- Purpose: anchors the lacing of a fabric sling along one upright of a chair's back.
- Upright: straight steel tube, 22 mm outside. Its inner face is the datum, and the wire may be fixed to it.
- Lacing: a doubled 3.2 mm elastic cord goes through one anchor point for each of 12 eyelets, 42.5 mm apart.
- Obstacle: at the fourth point a cap nut on a washer stands 12.1 mm out from the face, 11.5 mm across its corners. The cord must still find an anchor there.
- Room: the sling's edge begins 24 mm from the face.
- Pull: about 100 N at each point, away from the tube.
- Outdoors, under a coating shared with the tube.
- Two per chair, 200,000 a year.

Twelve separate hooks would mean twelve parts to place. One waved wire does the same work, with a wave for each eyelet at the same 42.5 mm pitch.

The wire is 3 mm steel (S355), formed on a wire bender with 6 mm radii. The waves rise at 25 degrees and leave 8.7 mm between tube and wire, enough for two 3.2 mm cords. The first and last come down to their tails at about 38 degrees and leave 8.3 mm, which is still enough. The valleys touch the tube and are resistance welded, and a straight tail of about 4 mm at each end gives the last welds a seat. Even taken as a plain beam between two welds, a wave sees 100 x 42.5 / 8 = 531 N mm, or 200 MPa.

An ordinary wave would run into the cap nut, so the fourth rises at about 45 degrees. It leaves 18 mm inside, 6 mm more than the nut needs, and its outer side stays about 3 mm short of the sling.

CAD program (OpenSCAD, mm):

```openscad
// Back wire.

$fn = 96;

PITCH = 42.5;
WIRE = 3;
WAVE = 25;  // waves by their slope
DEEP_WAVE = 45;
WAVE_BEND = 6;
WIRE_END = 12;
WIRE_TAIL = 6;
BACK_WAVES = 12;
BOLT_WAVE = 3;

function heading(v) = atan2(v.y, v.x);

// Each corner as the stations of its bend: x, y and heading.
function bend(before, corner, after, radius) =
    let (
        a = heading(corner - before),
        turn = heading(after - corner) - a,
        side = sign(turn),
        start = corner - radius * tan(abs(turn) / 2) * [cos(a), sin(a)],
        centre = start + side * radius * [-sin(a), cos(a)],
        steps = ceil(abs(turn) / 360 * $fn)
    )
    [for (i = [0:steps])
        let (h = a + turn * i / steps, p = centre + side * radius * [sin(h), -cos(h)])
        [p.x, p.y, h]];

function route(points, radius) =
    let (last = len(points) - 1)
    [
        [points[0].x, points[0].y, heading(points[1] - points[0])],
        for (i = [1:last - 1]) each bend(points[i - 1], points[i], points[i + 1], radius),
        [points[last].x, points[last].y, heading(points[last] - points[last - 1])]
    ];

function wave_slopes(count) =
    [for (k = [0:count - 1]) count == BACK_WAVES && k == BOLT_WAVE ? DEEP_WAVE : WAVE];  // one wave clears the armrest's nut

function rounding(angle) = WAVE_BEND * (1 / cos(angle) - 1);

// Waves along Y that stand off the tube toward X. In the valleys the wire's axis lies on x = 0, so the tube's face is at x = -1.5.
function wire_path(count) =
    let (slopes = wave_slopes(count), end = (count - 1) * PITCH + WIRE_END)
    [
        [0, -WIRE_END - WIRE_TAIL],
        for (k = [0:count - 1]) each [
            k > 0 ? [-rounding((slopes[k] + slopes[k - 1]) / 2), (k - 0.5) * PITCH] : [0, -WIRE_END],
            [PITCH / 2 * tan(slopes[k]) - rounding(WAVE), k * PITCH]
        ],
        [0, end],
        [0, end + WIRE_TAIL]
    ];

// A round wire of diameter d, with a ring of points square to the path at each station.
module sweep_wire(stations, d) {
    n = $fn;
    rings = len(stations);
    points = [
        for (s = stations, j = [0:n - 1])
            let (u = 360 * j / n, r = d / 2 * cos(u))
            [s.x + r * sin(s.z), s.y - r * cos(s.z), d / 2 * sin(u)]
    ];
    faces = [
        [for (j = [n - 1:-1:0]) j],
        for (i = [0:rings - 2], j = [0:n - 1])
            let (k = (j + 1) % n)
            [i * n + j, i * n + k, (i + 1) * n + k, (i + 1) * n + j],
        [for (j = [0:n - 1]) (rings - 1) * n + j]
    ];
    polyhedron(points = points, faces = faces, convexity = 10);
}

path = wire_path(BACK_WAVES);
d = WIRE;

sweep_wire(route(path, WAVE_BEND), d);
```
